Between the housing and the cover of a small air actuator lies a flexible wall, which turns air pressure into a push. It sits on the hot head of a compressor.

What it must do and fit:
- Clamping faces: both flat, a square 45 mm across flats with its corners cut to a 56 mm circle. There is no metal stop between them.
- Screws: four M5 through the corners, on a 22 mm radius from the centre, tightened to 1.5 Nm.
- Free middle: 30 mm wide. Below it is a piston head 20 mm wide, with a 1.5 mm edge radius.
- Travel: 2 mm down from flat, 200,000 times.
- Pressure above: 4.1 to 8 bar. Below: inlet air.
- It seals the rim without any other gasket.
- Oil mist, and heat from a head that delivers air at up to 200 °C.
- 2,000 a year.

Heat and oil together rule out common rubbers, so this is FKM. A knitted ply carries the pressure across the 5 mm gap between piston and chamber wall, and stretches with the 2 mm stroke; a woven ply would resist it.

The stroke is short enough for a flat sheet, so no moulded convolution is needed. One stroke of a steel-rule die cuts the outline and four holes, which suits 2,000 a year.

It is 1 mm thick. The screws squeeze the rim by about 0.2 mm, or 20%, and so make the seal. The holes are 5.2 mm, close round the M5 screws, and closed on all sides, so the rim can't creep inwards past them. Between chamber and holes 4.4 mm of rubber remains.

The outline is 48 mm across flats, 1.5 mm beyond the metal on each flat, and ends with the metal at the corners.

CAD program (build123d, mm):

```python
"""Diaphragm."""

from build123d import *

EDGE_R = 1.5
SQUARE = 45
CORNERS_D = 56
SCREW_R = 22
DIAPHRAGM_T = 1
DIAPHRAGM_LIP = 1.5
DIAPHRAGM_HOLE = 5.2
COVER_SCREWS = [(SCREW_R, 0), (0, SCREW_R), (-SCREW_R, 0), (0, -SCREW_R)]
CUT = Mode.SUBTRACT


def clipped_square(side, blend):
    """A square, its corners on the X and Y axes and cut to a circle; side is the size across flats."""
    with BuildSketch() as outline:
        Rectangle(side, side, rotation=45)
        Circle(CORNERS_D / 2, mode=Mode.INTERSECT)
        fillet(outline.vertices(), blend)
    return outline.sketch


outline = clipped_square(SQUARE + 2 * DIAPHRAGM_LIP, EDGE_R)
with BuildPart() as diaphragm:
    with BuildSketch():
        add(outline)
        with Locations(COVER_SCREWS):
            Circle(DIAPHRAGM_HOLE / 2, mode=CUT)
    extrude(amount=DIAPHRAGM_T)

result = diaphragm.part
```
